This part closes the underside of a small robot's round foot and carries the electronics inside. It lies in a recess 98 mm across and 2.8 mm deep, against three M2.5 threaded holes on an 89 mm circle at 0°, 120° and 240°. Four M5 screws pass down through the foot on a 96 mm circle, at 45° and every 90° from there, and must stay clear.

From the foot's centre, posts with M2.5 studs for two circuit boards stand at (-14, 21), (-14, -21) and (18, 0) mm. A braking resistor lies flat on the inner face, held by an M2.5 screw at (-3, 4) mm. It takes pulses of up to 450 W, whose heat this part must soak up. Nothing may reach below the foot, which stands on a flat plate. Indoor use; 1,000 a year.

Heat and flatness decide this piece. I choose 5052 aluminium sheet, laser-cut, then drilled and tapped in a jig. A disc 97.4 mm across leaves 0.3 mm all round in the recess.

At 2.5 mm thick it sits 0.3 mm above the foot's underside. It weighs about 50 g, so 100 J of braking warms it by roughly 100 / (50 × 0.9) = 2 K before the heat spreads into the foot. The thickness also gives the M2.5 studs more than five turns of thread. The countersinks for the three fixing screws are 1.45 mm deep, which leaves 1 mm of metal under each head and nothing standing proud.

The M5 screws fall at the disc's edge, so I cut four open notches 7 mm wide there. The posts and resistor screw straight into the sheet, which saves loose nuts. Boards and cover can then be built up as one unit on the bench.

CAD program (CadQuery, mm):

```python
"""Bottom cover. Carries the two boards, and takes the braking resistor's heat"""

import cadquery as cq

FOOT_CIRCLE = 96
COVER_R = 49
COVER_THICK = 2.5
COVER_CIRCLE = 89
BASE_POSTS = [(-14, 21), (-14, -21), (18, 0)]
RESISTOR_SCREW = (-3, 4)

part = (
    cq.Workplane("XY")
    .circle(COVER_R - 0.3)
    .extrude(COVER_THICK)
    # notches for the feet
    .faces(">Z")
    .workplane(origin=(0, 0, 0))
    .polarArray(FOOT_CIRCLE / 2 + 2, 45, 360, 4)
    .slot2D(4 + 7, 7)
    .cutThruAll()
    # M2.5 threads for the base posts and the resistor
    .faces(">Z")
    .workplane(origin=(0, 0, 0))
    .pushPoints([*BASE_POSTS, RESISTOR_SCREW])
    .hole(2.5)
    # cover screws, countersunk from below
    .faces("<Z")
    .workplane(origin=(0, 0, 0))
    .polarArray(COVER_CIRCLE / 2, 0, 360, 3)
    .cskHole(2.7, 5.6, 90)
)

result = part
```
